This shaft joins a gear wheel to a propeller in a toy quadcopter. Heights in mm from its lower end, which stands on a pad when the rotor rests.

- Plastic gear wheel: bore 2.0, hub from 0.7 to 3.2. It must neither slip nor slide down when the propeller pulls up.
- Two bronze bushes, bore 2.0: at 3.7 to 5.7 and at 22.4 to 24.4. The shaft is passed up through them from below.
- Propeller: bore 2.0 with a flat 0.63 from the axis, from height 30 upward. It needs a stop there. A 1.2 screw crosses it at 27.9, at right angles to the flat.
- The propeller's recess allows the shaft to end at up to 34.
- Up to 6.9 mN·m, 0.52 N of lift and 6,000 rpm.
- Damp storage; 400,000 a year.

Lift runs down this shaft and into the wheel, so the lower end has a head, 3.2 mm across and 0.7 thick, that carries the hub from below. Heading it from wire suits 400,000 a year and wastes hardly any metal. Stainless 304 copes with the damp.

The body is ground to 1.97 mm, which runs 0.03 free in the bushes. Torque from the wheel goes through a 2.1 mm knurl in its 2.0 bore. The knurl stops 0.2 mm short of the hub's top and so stays away from the bush.

At the upper end a flat, 0.6 mm from the axis and 3 mm long, turns the propeller, and its shoulder is the stop. The 1.25 mm cross hole below it leaves only 0.36 mm of steel on each side. At 6.9 mN·m those two segments see about 12 MPa of shear, so drive torque is no threat; a crash has to be tested.

The part in CadQuery (millimetres):

```python
"""Rotor shaft. Its lower end lies at z = -7.4, so add 7.4 to a z here to get the height from that end."""

import cadquery as cq

PLATE = -3.5  # underside of the part that holds the two bushes
BUSH_PROUD = 0.2
END_PLAY = 0.5
HUB_TOP = PLATE - BUSH_PROUD - END_PLAY
HUB_BOTTOM = -6.7
SHAFT_D, SHAFT_LONG, KNURL_D, SHAFT_HEAD = 1.97, 33, 2.1, (3.2, 0.7)
SHAFT_FOOT, KNURL_TOP = HUB_BOTTOM - SHAFT_HEAD[1], HUB_TOP - 0.2
FLAT_AT, FLAT_FROM = 0.6, 22.6  # from the axis, and the height of its shoulder: they clock and stop the propeller
CROSS_AT, CROSS_HOLE = 20.5, 1.25  # the propeller's screw passes through the shaft
PROP_TOP = 28


def make_shaft():
    """Its head carries the gear, which sits on a knurl; a flat at its top drives the propeller."""
    shaft = (
        cq.Workplane("XY", origin=(0, 0, SHAFT_FOOT))
        .circle(SHAFT_HEAD[0] / 2)
        .extrude(SHAFT_HEAD[1])
        .faces(">Z")
        .workplane()
        .circle(KNURL_D / 2)
        .extrude(KNURL_TOP - HUB_BOTTOM)
        .faces(">Z")
        .workplane()
        .circle(SHAFT_D / 2)
        .extrude(SHAFT_FOOT + SHAFT_LONG - KNURL_TOP)
        .edges("<Z or >Z")
        .chamfer(0.2)
    )
    cross = cq.Workplane("XZ").center(0, CROSS_AT).circle(CROSS_HOLE / 2).extrude(2, both=True)
    flat = (
        cq.Workplane("XY", origin=(0, -FLAT_AT - 1, FLAT_FROM))
        .rect(SHAFT_D, 2)
        .extrude(PROP_TOP - FLAT_FROM)
    )
    return shaft.cut(cross).cut(flat)


result = make_shaft()
```
